Behind the turning disc of a tool magazine stands a fixed steel plate, 160 mm wide. It needs a sliding strip at top and bottom to stop the loaded disc from tipping back. That makes 600 strips a year.

Take radii from the disc's axis. The disc's plated steel running face spans radius 248 to 320 and lies 6.0 mm in front of the plate; leave 0.1 mm of play. Screw heads stand proud of that face and sweep past from radius 305 outward. The plate has M6 threads 50 mm to each side of the centre line and 267 mm above and below the axis.

With a loaded magazine one strip may carry about 3 kN. It should be cheap to renew, run without attention and never let metal reach the running face.

I spread the load so that a soft, very slippery material will do. UHMW-PE runs on plated steel without attention, and a router cuts it from sheet.

The strip is a piece of ring from radius 252 to 292, trimmed to 150 mm wide. It stays on the running face, 13 mm inside the sweeping screw heads, and within the plate's width. That leaves about 5,700 mm² of contact, so 3 kN is only 0.5 MPa.

The thickness sets the play. The sheet is faced to 5.9 mm, which leaves 0.1 mm of the 6.0 mm gap.

Two countersunk M6 screws hold each strip, with their heads 1 mm below the surface as the limit of wear. Renewal takes two screws, once the steel plate is off, since their heads face the disc. The same piece fits top and bottom, turned round.

The model, in build123d:

```python
"""Wear strip."""

from functools import cache
from build123d import *

UP = (0, 0, 1)
RIGHT = (1, 0, 0)
BACK = (0, 1, 0)
ORIGIN, CUT = (0, 0, 0), Mode.SUBTRACT
CLEARANCE = {3: 3.4, 4: 4.5, 5: 5.5, 6: 6.6, 8: 9, 10: 11, 12: 13.5, 16: 17.5}
WEAR_SINK = 1
WEAR_STRIP_R, WEAR_STRIP_THICK, WEAR_STRIP_SCREWS = (252, 292), 5.9, [(-50, 267), (50, 267)]  # faced to leave 0.1 of play to the running face


def facing(at, way):
    """A place whose z axis points this way."""
    return Plane(at, x_dir=RIGHT if abs(way[0]) < 1e-6 else BACK if abs(way[1]) < 1e-6 else UP, z_dir=way).location


def facings(points, way):
    """Places at these points; way is one for all, or a list with one for each."""
    return Locations(*map(facing, points, way if isinstance(way, list) else [way] * len(points)))


def on_y(y, points, centre=(0, 0)):
    return [(centre[0] + x, y, centre[1] + z) for x, z in points]


def elevation(y):
    """A sketch plane in x and z; it extrudes toward the front."""
    return Plane.XZ.offset(-y)


def panel(u, v, radius=0, mode=Mode.ADD):
    with Locations((sum(u) / 2, sum(v) / 2)):
        if radius:
            RectangleRounded(u[1] - u[0], v[1] - v[0], radius, mode=mode)
        else:
            Rectangle(u[1] - u[0], v[1] - v[0], mode=mode)


def outline(*points, mode=Mode.ADD):
    turning = sum(a[0] * b[1] - b[0] * a[1] for a, b in zip(points, points[1:] + points[:1]))
    Polygon(*(points if turning > 0 else points[::-1]), align=None, mode=mode)


def annulus(inner, outer):
    Circle(outer)
    Circle(inner, mode=CUT)


def turned(profile, points=(ORIGIN,), way=UP, mode=Mode.ADD):
    """Revolves (radius, height) corners, with an edge radius as third number, about an axis at each point."""
    with BuildPart(mode=Mode.PRIVATE) as round_body:
        with BuildSketch(Plane.XZ) as section:
            outline(*[p[:2] for p in profile])
            for r, z, radius in (p for p in profile if len(p) == 3):
                fillet(section.vertices().sort_by_distance((r, z, 0))[0], radius)
        revolve(axis=Axis.Z)
    with facings(points, way):
        add(round_body.part, mode=mode)


def countersunk(points, way, d, depth, sunk=0):
    head, hole = 1.12 * d + sunk, CLEARANCE[d] / 2
    turned([(0, 0), (head, 0), (hole, head - hole), (hole, depth), (0, depth)], points, way, CUT)


@cache
def make_wear_strip():
    with BuildPart() as strip:
        with BuildSketch(elevation(0)):
            annulus(*WEAR_STRIP_R)
            panel((-75, 75), (0, WEAR_STRIP_R[1] + 1), mode=Mode.INTERSECT)
        extrude(amount=WEAR_STRIP_THICK)
        countersunk(on_y(-WEAR_STRIP_THICK, WEAR_STRIP_SCREWS), BACK, 6, WEAR_STRIP_THICK, WEAR_SINK)
    return strip.part


result = make_wear_strip()
```
